- Role: closes a drone's motor mount round the end of its arm tube, so that the motor can't rock or slide.
- Datum: the tube's axis at the mount's inner end face; x runs toward the motor, z up.
- Tube: 30 mm outside.
- Mount: its upper half ends 0.5 mm above the axis and leaves 24 mm of length free for this part. Its ears reach 25 mm to each side and 9 mm up, with 3.4 mm holes at x = 6 and 18, y = ±21.3.
- Load: thrust presses the tube on the mount itself. A hard landing puts about 50 N on this part. Otherwise it must keep its grip under rotor vibration.
- Outdoors, in spray.
- 800 a year, four to a drone.

The forces are small here, so grip decides the shape. The cap is a half ring with an ear on each side, milled from 6061-T6.

Its saddle has the tube's own 15 mm radius. The cap ends 0.5 mm below the axis, which leaves a 1 mm gap to the mount, and so the screws load the tube before the ears can touch.

The ring is 2.5 mm thick over the tube. The ears are 8.5 mm thick and stay stiff under the four M3 screws, whose 3.4 mm holes line up with the mount's. A 5 mm radius blends ear and ring.

At 23.5 mm long the cap leaves 0.5 mm free in its 24 mm place, so it seats on the tube and not on the mount's shoulder. The section is the same along its whole length, so one contour and four holes make the part.

The part in CadQuery (millimetres):

```python
"""Clamp cap. Here z runs along the tube from the mount's inner end face toward the motor, x across it and y up.
NECK_END and the x of JAW_SCREWS count from the rotor's axis."""

import cadquery as cq

CLEAR = {3: 3.4, 4: 4.5, 5: 5.5}  # clearance holes, ISO 273
TUBE_D = 30
MOUNT_CORNER_R = 5
NECK_D = 35
NECK_END = -97
JAW_L, JAW_GAP, EAR_HALF, EAR_H = 24, 0.5, 25, 9
JAW_SCREWS = [(x, y) for x in (-91, -79) for y in (-21.3, 21.3)]


def neck(length):
    """The neck: a round with an ear at each side."""
    return (
        cq.Workplane("XY")
        .circle(NECK_D / 2)
        .extrude(length)
        .union(cq.Workplane("XY").rect(2 * EAR_HALF, 2 * EAR_H).extrude(length))
        .edges("|Z")
        .filter(lambda e: abs(e.Center().y) > 1 and abs(e.Center().x) < EAR_HALF - 1)
        .fillet(MOUNT_CORNER_R)
    )


CAP_L = JAW_L - 0.5

CLAMP_CAP_HOLES = [(y, x - NECK_END) for x, y in JAW_SCREWS]

upper_half = (
    cq.Workplane("XY")
    .box(3 * EAR_HALF, NECK_D, CAP_L, centered=(True, False, False))
    .translate((0, -JAW_GAP, 0))
)
tube = cq.Workplane("XY").circle(TUBE_D / 2).extrude(CAP_L)
screw_holes = (
    cq.Workplane("XZ", origin=(0, -EAR_H, 0))
    .pushPoints(CLAMP_CAP_HOLES)
    .circle(CLEAR[3] / 2)
    .extrude(-EAR_H)
)

result = neck(CAP_L).cut(upper_half).cut(tube).cut(screw_holes)
```
